Please design the bar that ties the two side plates of an outdoor robot's inner frame together and carries its top cover. The plates' inner faces are 296 mm apart. Each plate has one countersunk M6 hole on the bar's axis, and the screw reaches 12 mm past the inner face. The cover lies flat, 15 mm above that axis. It is held by M5 screws from above, 125 mm either side of the middle, and these positions vary a little from robot to robot.

Posts standing on the cover press down with up to 275 N each, 87 mm either side of the middle. Fans and filters limit you to 18 mm either side of the axis; below the cover you have 40 mm. Rain stays out, but the fans blow filtered outdoor air through, so it can be damp inside. Each robot takes four, so 800 a year.

The M5 positions vary, so I want a fixing that slides. A 30 × 30 mm slotted profile in 6063-T6 gives that: nuts move along its 6.2 mm slots, and the top face needs no drilling. It also puts the face 15 mm above the axis and stays inside the 18 mm limit. Bare 6063 stands the damp air.

The bar is sawn to 296 mm, so its ends set the distance between the plates. The profile's 5 mm core hole is already the tapping size for M6. Each end is tapped 16 mm deep, more than the 12 mm that the screw reaches.

Strength is not the issue. With 275 N acting 61 mm from each end, the moment is 16.8 N·m. At about 42,000 mm⁴ that is 6 MPa. A plain tube would also carry it, but would need end plugs and fixed threads.

CAD program (FreeCAD, mm):

```python
"""Cross bar, drawn upright: its axis is z, with z = 0 at its middle. Its four long sides are alike, so any of them can carry the cover."""

import FreeCAD as App
import Part
from FreeCAD import Vector

TUB_W = 320
WALL_T = 3
PLATE_T = 8
SHIM_T = 1
PROFILE, SLOT_W, PROFILE_CORE = 30, 6.2, 5  # 30 x 30 slotted profile, M6 core
PLATE_DEEP = WALL_T + SHIM_T + PLATE_T
PLATE_Y = TUB_W / 2 - PLATE_DEEP


def profile_points():
    a, w = PROFILE / 2, SLOT_W / 2
    slot = [(w, a), (w, a - 2.5), (8, a - 2.5), (8, a - 4.5), (3.5, 6)]
    side = [(a, a - 1), (a - 1, a), *slot, *[(-x, y) for x, y in reversed(slot)]]
    return [p for c, s in ((1, 0), (0, 1), (-1, 0), (0, -1)) for p in [(x * c - y * s, x * s + y * c) for x, y in side]]


def end_threads(z0, z1):
    """Threads stand at their major diameter."""
    d, depth = 6, 16
    return [
        Part.makeCylinder(d / 2, depth, Vector(0, 0, z0)),
        Part.makeCylinder(d / 2, depth, Vector(0, 0, z1 - depth)),
    ]


z0 = -PLATE_Y
z1 = PLATE_Y

points = [Vector(x, y, z0) for x, y in profile_points()]
section = Part.Face(Part.makePolygon(points + points[:1]))
piece = section.extrude(Vector(0, 0, z1 - z0))
piece = piece.cut(Part.makeCylinder(PROFILE_CORE / 2, z1 - z0, Vector(0, 0, z0)))
for thread in end_threads(z0, z1):
    piece = piece.cut(thread)

result = piece
Part.show(result)
```
